A carrier runs inside a covered beam, and only its edges come out under the cover. On top of the cover an arm holds a 3 kg tool. This piece joins the two, one on each side of the beam.

Datum: x from the beam's centre plane, y from the saddle's middle, z from the beam's underside.
- The carrier's edge ends at x = 35. Its top is at z = 39, with M3 threads at x = 30.5, y = ±13.
- The arm's underside is at z = 63, with countersunk M3 holes above those threads.
- The cover's side is at x = 25 and bears a scale 0.8 thick.
- A sensor flag is fixed to the outer face of each piece at z = 43.5, with two M3 screws 8.5 and 19.5 mm from the middle: toward -y on the piece at -x, toward +y on the one at +x.
- Up to 140 N presses down on one piece.

Moves at 40 mm/s in dust. 400 a year.

The piece fills the 24 mm between carrier and arm and is 60 mm long. Its outer face is flush with the carrier's edge at x = 35. At 8 mm thick the inner face lies at 27, which leaves 1.2 mm to the scale.

Long M3 screws pass from the arm right through two 3.4 mm holes into the carrier. They clamp all three together, so this piece needs no threads of its own for the load. The holes run the full 24 mm close to the inner face, with 1.8 mm of wall, and are therefore drilled in a jig.

Two M3 threads across the thickness take the flag. They pass on either side of one long hole, the nearer with 1.3 mm between.

The shape is the same for both sides; the second is turned half round. 6061-T6 plate is milled in two set-ups and anodised black.

CAD program (build123d, mm):

```python
"""Saddle side, in the brief's datum. Drawn on the -x side of the beam, from x = -35 to -27; a half turn about z gives the other."""

from functools import cache
from build123d import *

CLEAR = {3: 3.4, 4: 4.5, 5: 5.5, 6: 6.6, 8: 9}
SADDLE_W, SADDLE_L, SADDLE_SIDE_T = 70, 60, 8
SADDLE_Z, SADDLE_WING_T = 34, 5
SADDLE_BOLTS = [(s * 30.5, y) for s in (-1, 1) for y in (17, SADDLE_L - 17)]
ARM_Z = 63
FLAG_BOLT_Z, FLAG_BOLTS_Y = 43.5, (10.5, 21.5)
CUT = Mode.SUBTRACT
FACING = {"+X": Rot(0, 90, 0), "-X": Rot(0, -90, 0), "+Y": Rot(-90, 0, 0), "-Y": Rot(90, 0, 0), "+Z": Rot(0, 0, 0), "-Z": Rot(180, 0, 0)}


def on(facing, points, frame=Location()):
    """Places on a face that looks that way, each with z out of the face."""
    return [frame * Pos(*p) * FACING[facing] for p in points]


def block(x, y, z, mode=Mode.ADD):
    with Locations((min(x), min(y), min(z))):
        Box(abs(x[1] - x[0]), abs(y[1] - y[0]), abs(z[1] - z[0]), align=Align.MIN, mode=mode)


def about(size, middle=0):
    return middle - size / 2, middle + size / 2


def half_section(points):
    with BuildSketch(Plane.XZ) as section:
        Polygon(*points, align=None)
    return section.sketch


@cache
def turned(*points):
    """A solid of revolution about z through (radius, z) points."""
    with BuildPart() as piece:
        revolve(half_section(points), Axis.Z)
    return piece.part


def hole(places, *profile):
    with Locations(*places):
        add(turned((0, 0), *profile, *([(0, profile[-1][1])] if profile[-1][0] else [])), mode=CUT)


def drilled(places, d, deep):
    hole(places, (d / 2, 0), (d / 2, -deep))


WING_TOP = SADDLE_Z + SADDLE_WING_T
FLAG_BOLTS = [(y - SADDLE_L / 2, FLAG_BOLT_Z) for y in FLAG_BOLTS_Y]

outer = -SADDLE_W / 2
with BuildPart() as side:
    block((outer, outer + SADDLE_SIDE_T), about(SADDLE_L), (WING_TOP, ARM_Z))
    drilled(on("+Z", [(x, y - SADDLE_L / 2, ARM_Z) for x, y in SADDLE_BOLTS if x < 0]), CLEAR[3], ARM_Z - WING_TOP)
    drilled(on("-X", [(outer, *p) for p in FLAG_BOLTS]), 3, SADDLE_SIDE_T)

result = side.part
```
